Each arm of a toy robot is swung by a link. A sliding peg has to turn that link, and this part stands between them. Datum: the axis of the pivot pin.

- Pivot: a fixed 4 mm steel pin, shared with the link.
- Height: 2.4 mm between the seat below and the link's hub above. The hub is 9 mm across and 3.2 mm thick, and its underside can be cut to suit this part. With the peg at the start of its travel, the link points along the peg's line, the way that the peg will move. The two arms are mirror images.
- Peg: 3 mm, glass-filled nylon, running on a straight line 7.4 mm from the axis. It moves from 3.8 mm before the nearest point to 9.7 mm past it.
- A 10 N spring presses the link down on this part. It gains 5 N for each millimetre that the link rises.
- The link must follow in both directions, but give way at about 0.14 N m when a child forces the arm, and catch again later.
- Greased once, indoors.
- Yearly need: 200,000.

A peg on a straight line changes its distance from the pivot: 7.4 mm at the nearest point, 12.2 mm at the far end. So the crank has a radial slot, 3.2 mm wide, that covers this range with 0.3 mm to spare at each end. Its travel turns the crank by about 80 degrees.

The overload joint is on the upper face: three dogs, 0.7 mm high, between 2.6 and 4.2 mm radius. Their flanks rise at 60 degrees. At 65 degrees, with a friction of 0.2, the torque at which they begin to ride over would be 10 × 3.4 × (2.14 + 0.2) / (1 − 0.2 × 2.14) = 139 N mm. But the link must rise 0.7 mm to pass them, which brings the spring to 13.5 N and the torque to 188 N mm. The arm would then let go at 0.19 N m, a third more than asked. At 60 degrees the dogs begin to ride at 10 × 3.4 × (1.73 + 0.2) / (1 − 0.2 × 1.73) = 100 N mm and let go, with the spring at 13.5 N, at 136 N mm. Three dogs spread the spring's force evenly, and the link drops in again when they line up.

One dog lies on the slot's line, and the link stands at 90 + 27 = 117 degrees to that line. With one pocket along the link's own length and the others 120 degrees from it, the dogs would miss them by 3 degrees. That is 0.22 mm at the dogs' outer end, and the play is only 0.08 mm. So I ask the link's designer to turn the pockets by 3 degrees, so that one lies on the slot's line at 117 degrees to the link, and to give them flanks of 60 degrees like the dogs'. Left and right links then differ, and need an L and an R; the crank stays the same for both.

I mould it in acetal, which slides well on the pin, the peg and the link. It is a flat plate of 2.4 mm with a 9 mm hub. Slot, bore and dogs all face the draw, so the mould needs no slides.

The model, in OpenSCAD:

```openscad
/* Arm crank. The pivot's axis is x = y = 0, and the seat below lies at z = 36.2. Its slot lies along +y. It turns the control link by three dogs, which ride over when a child forces the arm and drop in again when the robot folds into a car.
The axes of lift, chest, roof and neck belong to the linkage that folds it; four_bar works out the peg's stroke from them. */

$fn = 96;

PLAY = 0.2;  // of the peg in its slot
GEAR_PLAY = 0.12;  // of the pivot pin in its bore
LIFT_AXIS = [-88, 27];
CHEST_AXIS = [-270, 13];
ROOF_AXIS = [-26, 66];
NECK_AXIS = [-200, 43];  // roof and head on the carrier
LIFT = 90;  // degrees from robot to car
CONTROL_AT = [40, -221];
CRANK_Z = [36.2, 38.6];
ARM_HUB = 9;
CLUTCH_PIN = 4;
ARM_DOGS = 3;
ARM_DOG_R = [2.6, 4.2];
ARM_DOG_H = 0.7;
ARM_DOG_RAMP = 60;  // lets go at 0.14 N m; the link's pockets have the same slope
CRANK_R = 10.2;  // roof's crank pins about the neck axis
CRANK_AT = 110;  // their direction in the car
SLIDER_X = 32.6;
SLIDER_PEG = 3;
SLOT_AT = 27;  // degrees that the arm crank's slot points forward in the car
eps = 0.1;

function polar(centre, r, degrees) = centre + r * [cos(degrees), sin(degrees)];
function phase(v) = atan2(v[1], v[0]);

// The angles of roof and chest from where they lie in the car, with the torso folded so far from upright.
function four_bar(fold) =
    let (
        top = polar(LIFT_AXIS, norm(CHEST_AXIS - LIFT_AXIS), phase(CHEST_AXIS - LIFT_AXIS) + fold - LIFT),
        a = norm(NECK_AXIS - CHEST_AXIS),
        b = norm(NECK_AXIS - ROOF_AXIS),
        c = norm(top - ROOF_AXIS),
        at = polar(ROOF_AXIS, b, phase(top - ROOF_AXIS) - acos((b * b + c * c - a * a) / (2 * b * c)))
    )
    [phase(at - ROOF_AXIS) - phase(NECK_AXIS - ROOF_AXIS), phase(at - top) - phase(NECK_AXIS - CHEST_AXIS)];

CRANK_PIN = polar(NECK_AXIS, CRANK_R, CRANK_AT);
PEG_OFFSET = (CONTROL_AT[0] - SLIDER_X) * tan(SLOT_AT);
TURNS = four_bar(0);
ROOF_TURN = TURNS[0];
CHEST_TILT = TURNS[1];
STROKE = polar(NECK_AXIS, CRANK_R, CRANK_AT + ROOF_TURN - CHEST_TILT)[0] - CRANK_PIN[0];

near = CONTROL_AT[0] - SLIDER_X;
far = norm([near, STROKE - PEG_OFFSET]) + 0.3;

// Width and length of a dog at a height above the crank's face.
function dog_size(up) = [
    2 * (0.45 + (ARM_DOG_H - up) / tan(ARM_DOG_RAMP)),
    ARM_DOG_R[1] - ARM_DOG_R[0] - up / 10
];

// The ramped teeth between arm crank and control link, the first on +y, where the link has a pocket at 90 + SLOT_AT degrees to its length.
module arm_dogs() {
    foot = dog_size(-eps);
    tip = dog_size(ARM_DOG_H);
    for (k = [0 : ARM_DOGS - 1])
        rotate(360 * k / ARM_DOGS)
            translate([0, (ARM_DOG_R[0] + ARM_DOG_R[1]) / 2, CRANK_Z[1] - eps])
                linear_extrude(height = ARM_DOG_H + eps, scale = [tip[0] / foot[0], tip[1] / foot[1]])
                    square(foot, center = true);
}

module slot(y0, y1, width) {
    hull()
        for (y = [y0, y1])
            translate([0, y])
                circle(d = width);
}

union() {
    translate([0, 0, CRANK_Z[0]])
        linear_extrude(height = CRANK_Z[1] - CRANK_Z[0])
            difference() {
                union() {
                    circle(d = ARM_HUB);
                    slot(0, far, SLIDER_PEG + 4.4);
                }
                slot(near - 0.3, far, SLIDER_PEG + PLAY);
                circle(d = CLUTCH_PIN + GEAR_PLAY);
            }
    arm_dogs();
}
```
